Two ball-ended push rods move each foot of a walking robot. They act on a shaft that lies across the foot behind the ankle. That shaft is yours.

All distances are from its middle, the same to left and right.
- Support: a post 24 mm wide with an 8 mm bore, in the middle.
- Rod ends: balls centred at 32.5 mm, 12.7 mm in diameter, 9 mm wide, 6 mm bore. The eye round each ball is 6.75 mm wide.
- The eyes must tilt 20 degrees either way as the foot rolls, without touching the shaft.
- Each rod pulls and pushes with up to 640 N, reversing at every step.

The balls must sit without play, and come off for service from the outer ends. Dry rooms, 60 a year.

Bending at the post's face decides the material. The rod acts 20.5 mm away: 640 × 20.5 = 13,100 N mm, which makes 264 MPa in a 7.97 mm shaft. That reverses at each step, well above the roughly 160 MPa that 7075 aluminium stands in fatigue. So I turn it from 42CrMo4.

The 7.97 mm middle is bonded in the post. Beside each ball the shaft narrows to a 7.4 mm neck, 2.5 mm long. At full diameter the eye's edge would touch at about 19 degrees; the neck allows 22.

The ball's journal is 5.97 mm across and 8.9 mm long, 0.1 mm shorter than the ball is wide. A screw and collar in the M4 thread at each end therefore clamp the ball against the neck's shoulder, not the shaft's end. Removing that screw frees the rod. Overall length is 73.8 mm.

CAD program (CadQuery, mm):

```python
"""Rod shaft."""

import cadquery as cq

CLOSE = 0.03  # a seat that centres, or a pin that slides in
PITCH = {2: 0.4, 2.5: 0.45, 3: 0.5, 4: 0.7, 5: 0.8, 6: 1}

ROD_X = 32.5
ROD_END = dict(ball_w=9, bore=6)
BALL_NECK = dict(d=7.4, length=2.5)  # the collar outside each ball has the neck's size; between the two the eye tilts 22 degrees, beside a shoulder as wide as the ball's face only 13
ROD_POST = dict(shaft=8)
SHAFT_THREAD = (4, 12)


def turn(outline):
    """Revolves an outline of (diameter, z) about Z."""
    return (
        cq.Workplane("XZ")
        .polyline([(d / 2, z) for d, z in outline])
        .close()
        .revolve(360, (0, 0, 0), (0, 1, 0))
    )


def tap(body, face, size, depth):
    """Blind tapped hole: the core hole goes three pitches deeper."""
    core = round(size - PITCH[size], 2)
    body = body.faces(face).workplane(origin=(0, 0, 0)).hole(size, depth)
    return body.faces(face).workplane(origin=(0, 0, 0)).hole(core, depth + 3 * PITCH[size])


def whole_shaft(half):
    return [(d, z) for d, z in reversed(half)] + [(d, -z) for d, z in half]


SHAFT_SHOULDER = ROD_X - ROD_END["ball_w"] / 2
ROD_SHAFT_OUTLINE = whole_shaft([
    (ROD_POST["shaft"] - CLOSE, SHAFT_SHOULDER - BALL_NECK["length"]),
    (BALL_NECK["d"], SHAFT_SHOULDER - BALL_NECK["length"]),
    (BALL_NECK["d"], SHAFT_SHOULDER),
    (ROD_END["bore"] - CLOSE, SHAFT_SHOULDER),
    (ROD_END["bore"] - CLOSE, SHAFT_SHOULDER + ROD_END["ball_w"] - 0.1),
])


def solid_shaft(outline):
    return turn([(0, outline[0][1]), *outline, (0, outline[-1][1])])


part = solid_shaft(ROD_SHAFT_OUTLINE)
for face in (">Z", "<Z"):
    part = tap(part, face, *SHAFT_THREAD)

result = part
```
